An oven door has a pressed steel liner on the oven side and a glass pane outside. At each side something must join the two and also guide the hinge bracket, which slides in from below. Widths are from the door's centreline, depths from the liner's inner face, heights from the hinge pivot.

- Pane: inner face at depth 20, held by a silicone bead 2 thick, 14 wide and 300 long, from width 304 to 318.
- Liner: flat from width 286 outward, suited to spot welds.
- Hinge bracket: an angle of 2 mm steel, up to height 267. One leg lies against the liner from width 302 to 322; the other, the blade, stands 17.25 deep from width 320 to 322. It must slide freely but not rattle.
- Handle spacer: 8 in diameter at width 321, height 345. Keep clear.
- Each side carries 10 N of glass.
- About 120 °C, with cleaning water.
- 200,000 a year, two per door.

One Z-section does both jobs, provided that the hinge bracket's blade is cut 0.2 mm shallower. Its inner flange, from width 287 to the web at 299.5, is welded to the liner's flat. Its outer flange runs out to 322 and offers the pane a face at depth 18, which leaves the 2 mm for silicone.

The same outer flange closes a pocket round the hinge bracket. A flange that ended at width 320 would stop just where the bracket's blade begins, and so would not hold it. Run out to 322, it covers the whole 2 mm of the blade.

The flange's inner face is at depth 17.4 against the bracket's 17.25, so the play is 0.15 mm in bare steel. Enamel adds about 0.1 mm to the liner and 0.1 mm to the flange, and the bracket would jam by 0.05 mm. The bracket's designer is therefore asked to cut its blade to 17.05 deep, which gives back the 0.15 mm. The flange itself stays where it is, because further out it would take room from the silicone. The web stands about 2 mm clear of the bracket's edge.

Ten newtons of glass is a light load, so 0.6 mm DC01 steel is enough. The length is 310 mm, from height 20 to 330. That backs the whole bead and ends below the handle's spacer.

The section is constant and has no holes, so the same piece turned end for end fits the other side. It is stamped, bent, welded into the liner and enamelled with it.

The model, in FreeCAD:

```python
"""Door upright. Welded in the liner: it carries the outer pane, and makes the pocket by which the door slides onto a hinge's bracket.

x is the width. y runs toward the oven, and y = 0 is at depth 10. z runs up, and z = 0 is at height 175.
"""

import FreeCAD as App
import Part
from FreeCAD import Vector

BEND_R = 1
DOOR_HALF = 10
UPRIGHT_T = 0.6
UPRIGHT_X = (287, 299.5, 322)  # the outer flange covers the bracket's blade, from 320 to 322
UPRIGHT_L = 310
DOOR_BOND = 2

t, (inner, web, outer) = UPRIGHT_T, UPRIGHT_X
near, far = DOOR_HALF, DOOR_BOND - DOOR_HALF
left, right = web - t / 2, web + t / 2


def corners(shape, *points):
    """The upright edges that stand at two corners of the section."""
    return [
        min(shape.Edges, key=lambda e: e.CenterOfMass.distanceToPoint(Vector(x, y, 0)))
        for x, y in points
    ]


section = [
    (inner, near),
    (right, near),
    (right, far + t),
    (outer, far + t),
    (outer, far),
    (left, far),
    (left, near - t),
    (inner, near - t),
]
outline = Part.makePolygon([Vector(x, y, -UPRIGHT_L / 2) for x, y in section + section[:1]])
result = Part.Face(outline).extrude(Vector(0, 0, UPRIGHT_L))

# Inside and outside of the two bends
result = result.makeFillet(BEND_R, corners(result, (left, near - t), (right, far + t)))
result = result.makeFillet(BEND_R + t, corners(result, (right, near), (left, far)))

Part.show(result)
```
